This is the iron of the rotor in a four-pole, 50 Hz motor: it turns at 1,400 rpm inside a stator with a 58 mm bore, 24 slots and 60 mm of length, and must neither touch it nor lock onto its teeth. A shaft seat of 20.04 mm carries it, and a cage of A380, which conducts worse than pure aluminium, is cast through it in one shot, with end rings from 27 to 57 mm in diameter. The yearly need is 20,000, and each sheet stamped for the stator leaves a 58 mm disc as waste.

The stator's waste discs decide the material: the core is 120 sheets of 0.5 mm M400-50A, stamped and interlocked. Ground to 57.4 mm, it leaves an air gap of 0.3 mm. It has 22 slots against the stator's 24, so the teeth never all line up, and the slots twist by 15 degrees, one stator slot, over the length; both even out the pull. Each slot is pear-shaped and has about 35 mm² for the poorly conducting alloy, while the teeth between keep a nearly constant 3.2 mm for the flux. A bridge of 0.4 mm closes the slot at the rim, so molten aluminium can't run out. The 20 mm bore is 0.04 mm under the shaft's seat, for a press fit.

CAD program (build123d, mm):

```python
"""Rotor core."""

from build123d import *

STATOR_BORE = 58
AIR_GAP = 0.3
CORE_L = 60
ROTOR_BORE = 20
BARS = 22
SKEW = 15
BAR = [(16.5, 1.5), (26.2, 4.2)]
CUT = Mode.SUBTRACT


def level(z):
    return Plane.XY.offset(z)


def tapered(sketch, z0, z1, angle=0, mode=Mode.ADD, plane=Plane.XY, round_off=0):
    """Extrudes a sketch from z0 to z1; it narrows by the draft angle on the way."""
    bodies = []
    for face in sketch.faces():
        with BuildPart() as body:
            extrude(level(z0) * face, z1 - z0, dir=(0, 0, 1))
            if angle:
                draft(body.faces().filter_by(Plane.XY, reverse=True), Plane((0, 0, z0), z_dir=(0, 0, z1 - z0)), angle)
            if round_off:
                fillet(body.edges().group_by(Axis.Z)[-(z1 > z0)], round_off)
        bodies.append(plane * body.part)
    add(bodies, mode=mode)


def disc(d, z0, z1, at=((0, 0),), angle=0, mode=Mode.ADD, plane=Plane.XY):
    """Round bosses or holes from z0 to z1."""
    with BuildSketch() as section:
        with Locations(*at):
            Circle(d / 2)
    tapered(section.sketch, z0, z1, angle, mode, plane)


def rotor_bar():
    """Pear-shaped, between parallel-sided teeth."""
    (inner, narrow), (outer, wide) = BAR
    with BuildSketch() as section:
        with BuildLine():
            for side in (1, -1):
                Line((inner, side * narrow / 2), (outer, side * wide / 2))
            for r, half in ((inner, -narrow / 2), (outer, wide / 2)):
                ThreePointArc((r, half), (r + half, 0), (r, -half))
        make_face()
    return Solid.extrude_linear_with_rotation(section.face(), (0, 0, 0), (0, 0, CORE_L), SKEW)


stock = 0

bar = rotor_bar()
with BuildPart() as core:
    disc(STATOR_BORE - 2 * AIR_GAP + stock, 0, CORE_L)
    disc(ROTOR_BORE, 0, CORE_L, mode=CUT)
    with PolarLocations(0, BARS):
        add(bar, mode=CUT)

result = core.part
```
